- Guides a lift trolley sideways in its mast and keeps a guide roller's bearing on its axle.
- Datum: the bearing's outer face, distances outward (mm).
- The bearing is 12 × 32 × 10; its inner ring is 18.4 across and stands still, its outer ring turns. The axle's end has an M5 thread on centre.
- Shim washers 17 across lie on the ring, 2 thick as a rule, 0 to 4 as the mast demands.
- The track's painted steel web is at 11. Play wanted: 0.5. The track is 52 wide inside.
- The roller turns with the outer ring. Its lip, 26 across inside, surrounds the slider and reaches out to 7.
- The trolley's steel arms pass the painted edges of the mast's slot with 1.5 to spare each way.
- Side load 200 N, sliding at 81 mm/s, a few hundred strokes a day, unlubricated.
- No metal may touch the web as the face wears.
- 1,200 a year.

From the bearing to the web there are 11 mm; less 2 mm of shims and 0.5 mm of play, the slider is 8.5 mm high. Acetal slides dry on painted steel without scoring it, and turns quickly from rod.

The foot is 17 mm across for the first 1.5 mm, so it clamps only the still inner ring. Above that it widens to 24 mm, which clears the roller's lip by 1 mm all round. The ring that bears on the web is then about 320 mm², and 200 N makes roughly 0.6 MPa.

One M5 button screw holds slider, shims and bearing together. Its head sits in a 10 mm recess, 5 mm deep, and ends more than 2 mm below the face. That much can wear away before the screw meets the web. The trolley's arms touch the slot's edges sooner: 1.5 mm less 0.5 mm of play leaves 1 mm of wear. Shims must be added before then, and the slider changed before it has lost 2 mm in all. The 3.5 mm left under the head takes the clamping if the screw is tightened to only 1 N m, with threadlocker: about 1,000 N on 47 mm², or 21 MPa. The usual 5 N m would press with over 100 MPa and crush the acetal. Being round, the slider needs no lining up, and all four are the same.

The part in build123d (millimetres):

```python
"""Slider. Holds the roller's bearing on, and bears sideways on the track's web. Its shims centre the trolley's arms in the mast's slot, and leave its play where the coated mast is narrowest. z = 0 is the foot, which lies on the shims, as a rule 2 out from the bearing's face; z runs outward."""

from build123d import *

CLEAR = {3: 3.4, 4: 4.5, 5: 5.5, 6: 6.6, 8: 9, 10: 11, 12: 13.5}
MAST_HALF = 95
MAST_T = 4
INNER_Y = MAST_HALF - MAST_T
TRACK = (60, 30, 4)
ROLLER_Y, SHIM_T, SLIDER_PLAY = 66, 2, 0.5  # inner face of a guide roller's bearing; each slider has 0 to 4 of shims


def profile(outside, inside=(), z=0, c=0.5):
    """Half section of a turned piece, both ends chamfered. Each list holds (diameter, z where it ends), from z upward."""
    def side(steps, way):
        points = [p for (d, top), low in zip(steps, [z, *(s[1] for s in steps)]) for p in ((d / 2, low), (d / 2, top))]
        (r0, z0), (r1, z1) = points[0], points[-1]
        return [(r0 - way * c, z0), (r0, z0 + c), *points[1:-1], (r1, z1 - c), (r1 - way * c, z1)] if c else points
    points = side(outside, 1) + (side(inside, -1)[::-1] if inside else [(0, outside[-1][1]), (0, z)])
    return Face(Wire.make_polygon([(r, 0, h) for r, h in points]))


def turned(outside, inside=(), z=0, c=0.5):
    with BuildPart() as part:
        revolve(profile(outside, inside, z, c), Axis.Z)
    return part.part


high = INNER_Y - TRACK[2] - ROLLER_Y - 10 - SHIM_T - SLIDER_PLAY

result = turned([(17, 1.5), (24, high)], [(CLEAR[5], 3.5), (10, high)])
```
